A spraying drone has a round service hatch over its electronics. This piece keeps spray and rinse water out of the joint between hatch and deck.

- Datum: centre of the deck opening, which is 192 mm across. The deck is flat, 2 mm sheet.
- The hatch is a flat disc, 224 mm across and 1.5 mm thick.
- Eight M3 screws pull the hatch down. They stand on a 105 mm radius, 45 degrees apart, and pass through the joint.
- It must not narrow the opening, or show outside the hatch.
- It meets splashes, not pressure: water, fertiliser and crop chemicals, in sun and frost.
- The hatch is opened for service and closed again on the same seal.
- 150 a year.

Splashes call for a soft, continuous ring that closes under light screw force, because a 1.5 mm hatch would bow between screws 80 mm apart if the seal were stiff. Soft closed-cell EPDM sponge does that, and it suits water, fertiliser and weather. The oils and solvents in some crop sprays swell it, so these must be rinsed off, and a swollen ring replaced.

I cut it flat from 1 mm sponge sheet, with no mould to pay for. Tightened to 0.8 mm, it is squeezed by 20%. That takes about 0.04 MPa, which over 9,700 mm² is 390 N, or some 50 N a screw. Solid EPDM won't do: it needs over ten times the force, and as it keeps its volume, the band would spread from 15 towards 19 mm, into the opening and past the hatch's edge.

Nothing but the screws sets the 0.8 mm. Lay the hatch on the seal and run all eight down until their heads just touch it. Then turn each one 0.4 of a turn, which at 0.5 mm pitch is 0.2 mm, and secure it with medium thread lock, since so light a pull won't keep it from shaking loose.

The bore matches the opening at 192 mm. The outside is 222 mm, 1 mm inside the hatch's edge all round. That leaves a band 15 mm wide.

The eight 3.4 mm holes sit in the band with 7.3 mm of rubber towards the opening and 4.3 mm outside. The screws also hold the ring in place, so it needs no glue and can be replaced.

The part in CadQuery (millimetres):

```python
"""Hatch gasket."""

from math import cos, radians, sin
import cadquery as cq

CLEAR = {3: 3.4, 4: 4.5, 5: 5.5}
ARM_ANGLES = [247.5 + 45 * k for k in range(8)]  # the eight screws, anticlockwise from above
INNER_POST_R = 105
HATCH_D, OPENING_D = 224, 192
GASKET_D = HATCH_D - 2
GASKET_T = 1


def polar(r, angle):
    return r * cos(radians(angle)), r * sin(radians(angle))


INNER_POSTS = [polar(INNER_POST_R, a) for a in ARM_ANGLES]

result = (
    cq.Workplane("XY")
    .circle(GASKET_D / 2)
    .circle(OPENING_D / 2)
    .extrude(GASKET_T)
    .pushPoints(INNER_POSTS)
    .circle(CLEAR[3] / 2)
    .cutThruAll()
)
```
